A robot arm stands on a welded pedestal, and this piece joins the pedestal to a concrete floor.

- A pipe column, 406.4 mm across with an 8 mm wall, is welded upright on its middle.
- Eight upright ribs, 8 mm thick, are welded on too. They run outward from the column to 388 mm from the middle, at ±28.4°, ±68.9°, ±111.1° and ±151.6° from the x axis.
- Column and ribs carry a top plate of the same outline as this piece, which leaves 400 mm of height between the two.
- Floor space: 850 mm along x, 1,000 mm along y.
- Worst load: an overturning moment of 40 kN m in any direction, for some 20 ms, when the arm runs into a stop.
- It must be possible to bolt it down with the pedestal already welded.
- Indoor shop floor, with feet and pallet trucks passing. 300 a year.

The plate must spread a short, hard tipping load and leave room for a spanner between the ribs. I plasma-cut it from 20 mm S235, which welds readily to column and ribs.

An octagon of 740 × 880 mm carries every rib to its end without square corners to trip over. Four 22 mm holes take M20 anchors at 290 mm along x and 370 mm along y, midway between ribs. Tipping over the long side, one anchor alone would have a lever of 290 + 370 = 660 mm and take 40/0.66 = 61 kN. An M20 bolt of class 8.8 holds 245 mm² × 600 MPa = 147 kN; its grip in the concrete has to be checked for each floor. The 400 mm under the top plate lets in an anchor and a spanner, but not a hammer drill with its bit: the floor is marked through the holes, and drilled with the pedestal moved aside.

A 306.4 mm opening in the middle saves 11.6 kg and leaves 42 mm of plate inside the column. The rim is chamfered 1.5 mm on both sides.

The model, in FreeCAD:

```python
"""Pedestal foot."""

import FreeCAD as App
import Part
from FreeCAD import Vector

PLATE_T = 20
COLUMN_D = 406.4
PLATE_OUTLINE = [(370, -200), (370, 200), (170, 440), (-170, 440), (-370, 200), (-370, -200), (-170, -440), (170, -440)]
PLATE_CHAMFER = 1.5  # on both sides of the plate's rim
ANCHORS, ANCHOR_D = [(290, 0), (-290, 0), (0, 370), (0, -370)], 22
FOOT_OPENING = COLUMN_D - 100


def pedestal_plate():
    points = [Vector(u, v, 0) for u, v in PLATE_OUTLINE]
    face = Part.Face(Part.makePolygon(points + points[:1]))
    plate = face.extrude(Vector(0, 0, PLATE_T))
    rim = [e for e in plate.Edges if abs(e.Vertexes[0].Z - e.Vertexes[-1].Z) < 1e-6]
    return plate.makeChamfer(PLATE_CHAMFER, rim)


opening = Part.makeCylinder(FOOT_OPENING / 2, PLATE_T)
anchor_holes = [Part.makeCylinder(ANCHOR_D / 2, PLATE_T, Vector(u, v, 0)) for u, v in ANCHORS]

result = pedestal_plate().cut([opening] + anchor_holes)
Part.show(result)
```
